In a prosthetic finger the outer segment must curl when the knuckle turns. A rod from a fixed pin at the back of the knuckle to a pin in the outer segment does this. Datum: the knuckle axis, moving with the inner segment; x to the middle joint at 33 mm, z toward the pad.

- Pins: 2.02 mm, both free to turn in the rod.
- Finger straight: pins at (3.6, −4.2) and (35.8, 4.3). Finger shut: (−4.2, −3.6) and (28.5, 2.4).
- Slots at both ends are 2.2 mm wide.
- The knuckle piece's slot has its floor at z 0.2 as far as x 15.5; the rod passes below it.
- The knuckle pin, 3.5 mm thick, crosses that slot on the datum axis; the rod passes below it too.
- A spring coil of 2.65 mm radius surrounds the middle joint; the rod passes on its pad side.
- Pull: 580 N with the finger shut, from 49 N on the fingertip.
- Greased, unsealed. Four per hand, 600 a year.

The pins are 33.29 mm apart in both positions, which fixes the rod's length. A straight bar won't do. With the finger shut it would run about 1.1 mm into the slot's floor and 0.3 mm into the knuckle pin, and with it straight about 0.5 mm into the spring coil. The rod is therefore cranked, 1.7 mm one way and then 0.8 mm the other, with 5 mm radii.

The crank costs strength. The bar is 2.6 mm wide and 2 mm thick, so 580 N gives 112 MPa of pull. Bending over the 1.7 mm offset adds 438 MPa. The total of about 550 MPa calls for hard-rolled 301 strip, which yields at 950.

A flat profile like this is laser cut, and only the two holes are drilled and reamed, to 2.07 mm. The eyes have radii of 2 and 2.3 mm. Nickel plating keeps stainless from rubbing on stainless.

The part in CadQuery (millimetres):

```python
"""Coupling rod. The origin is the pin at the back of the knuckle, not the knuckle axis; x runs to the pin in the outer segment, z toward the pad."""

import math
import cadquery as cq

KNUCKLE_RANGE = (-10, 80)
DOWEL_RUN = 2.07
PROXIMAL_L = 33
EYE_R = 2
BARREL_R = 2.3
ROD_ROOT = (2.8, -4.8)
ROD_TIP = (3.2, 4)
MIDDLE_OPEN = 6
ROD_T, ROD_W, ROD_BENDS = 2, 2.6, [(18.5, -1.8), (29.3, 0.95)]


def polar(r, angle, about=(0, 0)):
    return about[0] + r * math.cos(math.radians(angle)), about[1] + r * math.sin(math.radians(angle))


def turned(point, angle):
    return polar(math.hypot(*point), math.degrees(math.atan2(point[1], point[0])) + angle)


def rod_tip(knuckle, middle):
    x, z = turned(ROD_TIP, middle)
    return turned((PROXIMAL_L + x, z), knuckle)


ROD_L = math.dist(ROD_ROOT, rod_tip(KNUCKLE_RANGE[0], MIDDLE_OPEN))


def disc(x, r):
    return cq.Workplane("XZ").center(x, 0).circle(r).extrude(ROD_T / 2, both=True)


def rod_bar():
    """Slightly cranked, under the floor of the knuckle piece's slot and over the spring."""
    points = [(0, 0), *ROD_BENDS, (ROD_L, 0)]
    line = cq.Wire.makePolygon([cq.Vector(x, 0, z) for x, z in points])
    line = line.fillet(5, line.Vertices())
    return (
        cq.Workplane("XZ")
        .add(line)
        .toPending()
        .offset2D(ROD_W / 2)
        .extrude(ROD_T / 2, both=True)
    )


pin_holes = (
    cq.Workplane("XZ")
    .pushPoints([(0, 0), (ROD_L, 0)])
    .circle(DOWEL_RUN / 2)
    .extrude(ROD_T, both=True)
)

rod = rod_bar().union(disc(0, EYE_R)).union(disc(ROD_L, BARREL_R)).cut(pin_holes)

result = rod
```
